- Job: one of two pins on a load port's door that locate a wafer pod's door and help to carry it once it is unlatched.
- Datum: the port door's front face; the pin points outward.
- Port door: 12 mm aluminium plate with a 6.00 mm reamed hole, in a recess 26 mm across and 3 mm deep. A suction cup with a 21.6 mm bore sits in the recess, round the pin.
- Pod door: its face stands 0.5 mm in front of the datum. Its sockets are 12 mm deep, one round at 9.2 mm, the other a 13.2 x 9.2 mm slot.
- SEMI E62 fixes the working end: 9 mm across, 11 mm proud of the datum.
- The pod may arrive up to 1 mm aside.
- Load: 15 N sideways at the tip, if one pin carries the whole door.
- Clean air, 15 to 30 °C; wiped with alcohol.
- 2,000 a year.

The standard settles the working end, so the choices are the lead-in and the seat. The tip tapers from 9 to 6 mm over its last 2.5 mm. That finds a socket 1.5 mm aside, more than the 1 mm asked.

The 9 mm body runs down to the recess floor, 3 mm below the face, and stops there on its shoulder. The shoulder sets the 11 mm of projection without measuring. Below it a 6.03 mm shank presses into the 6.00 mm hole; its last millimetre tapers so that it starts straight. The shank ends 10 mm below the face, inside the 12 mm plate.

At the shoulder 15 N on a 14 mm lever gives 210 N·mm, about 10 MPa in a 6 mm shank, so strength decides nothing. Stainless 303 turns easily and needs no coating that could wear off in clean air. Every surface is round, so the pin is turned from bar in two set-ups and then passivated.

The model, in build123d:

```python
"""Door pin."""

from build123d import *

def turned(*profile):
    """Revolves (radius, z) corners about the z axis."""
    with BuildSketch(Plane.XZ, mode=Mode.PRIVATE) as section:
        Polygon(*profile, align=None)
    revolve(section.sketch, Axis.Z)


with BuildPart() as pin:
    turned((0, -10), (2.5, -10), (3.015, -9), (3.015, -3), (4.5, -3), (4.5, 8.5), (3, 11), (0, 11))

result = pin.part
```
